- Floor section of a 400 g walking toy robot, built and taken apart by children.
- Datum: middle of the plate. Studs are 4.8 mm across, 1.7 high, on an 8 mm grid; a plate is 3.2 high.
- On top sit four rows of bricks, one stud wide, centred 20 and 36 mm to each side. Between them sits a battery box four studs wide.
- It covers ten studs across the robot and six along it. Further plates can butt against both edges that run across the robot. No plate meets the two side edges, but cranks turn 0.2 mm outside them; whichever way round the plate lies, they stay 3.7 mm or more from the middle of each side edge.
- The underside must take the same studs, for other builds.
- While walking, each outer brick row pulls up with 9 N and each inner row pushes down with 7.5 N.
- Indoor use, about thirty rebuilds.
- 10,000 a year.

The plate has to grip studs many times over and hold the brick rows together in bending. ABS springs back and holds its size, and injection moulding forms studs and sockets in one shot.

The outside is 79.8 × 47.8 mm, 0.2 under the grid, so plates in a row don't push each other apart. A 1.2 mm roof leaves a 2 mm deep socket. Below it, 45 tubes of 6.53 mm stand between the studs, and the edge walls, 1.55 mm thick, each press 0.05 mm into the outer studs.

The bending moment at the middle is 9 × 36 − 7.5 × 20 = 174 N mm. On the roof alone (47.8 × 1.2²/6 = 11.5 mm³) that is 15 MPa, which ABS carries.

The mould parts at the sole, and the sides have 0.5° of draft. The gate sits on a short edge, because a stub on a long edge would hold the next plate off. It must be at the middle of that edge, where a stub 2 mm wide clears the cranks by 2.7 mm; further along, a crank could strike it.

CAD program (CadQuery, mm):

```python
"""Base plate 6x10."""

import math
import cadquery as cq

MODULE, PLAY = 8, 0.2
PLATE_H = 3.2
ROOF = 1.2
STUD_D, STUD_H = 4.8, 1.7
TUBE_BORE = 4.6
STUD_GRIP, TUBE_GRIP = 0.1, 0.02  # interference between studs and the walls, which spring, and the tubes, which hardly do
LEAD_IN = 0.3
DRAFT = 0.5
SOCKET_H = PLATE_H - ROOF
TUBE_D = MODULE * math.sqrt(2) - STUD_D + TUBE_GRIP
POST_D = MODULE - STUD_D + TUBE_GRIP
BODY_STUDS = 10


def span(studs):
    """Outside length of a piece of so many modules."""
    return studs * MODULE - PLAY


def socket_span(studs):
    """Between the walls that grip a row of studs."""
    return (studs - 1) * MODULE + STUD_D - STUD_GRIP


def grippers(nx, ny):
    """The tubes, or under a single row the posts, that stand between studs."""
    centres = cq.Workplane("XY").rarray(MODULE, MODULE, max(nx - 1, 1), max(ny - 1, 1))
    if min(nx, ny) > 1:
        return centres.circle(TUBE_D / 2).circle(TUBE_BORE / 2).extrude(SOCKET_H)
    return centres.circle(POST_D / 2).extrude(SOCKET_H)


def stud_socket(nx, ny):
    return (
        cq.Workplane("XY")
        .rect(socket_span(nx), socket_span(ny))
        .extrude(SOCKET_H)
        .cut(grippers(nx, ny))
    )


nx = BODY_STUDS
ny = 6
height = PLATE_H

studs = (
    cq.Workplane("XY", origin=(0, 0, height))
    .rarray(MODULE, MODULE, nx, ny)
    .circle(STUD_D / 2)
    .extrude(STUD_H)
)

brick = (
    cq.Workplane("XY")
    .rect(span(nx), span(ny))
    .extrude(height, taper=DRAFT)
    .cut(stud_socket(nx, ny))
    .union(studs)
    .faces(">Z")
    .edges()
    .chamfer(LEAD_IN)
)

result = brick
```
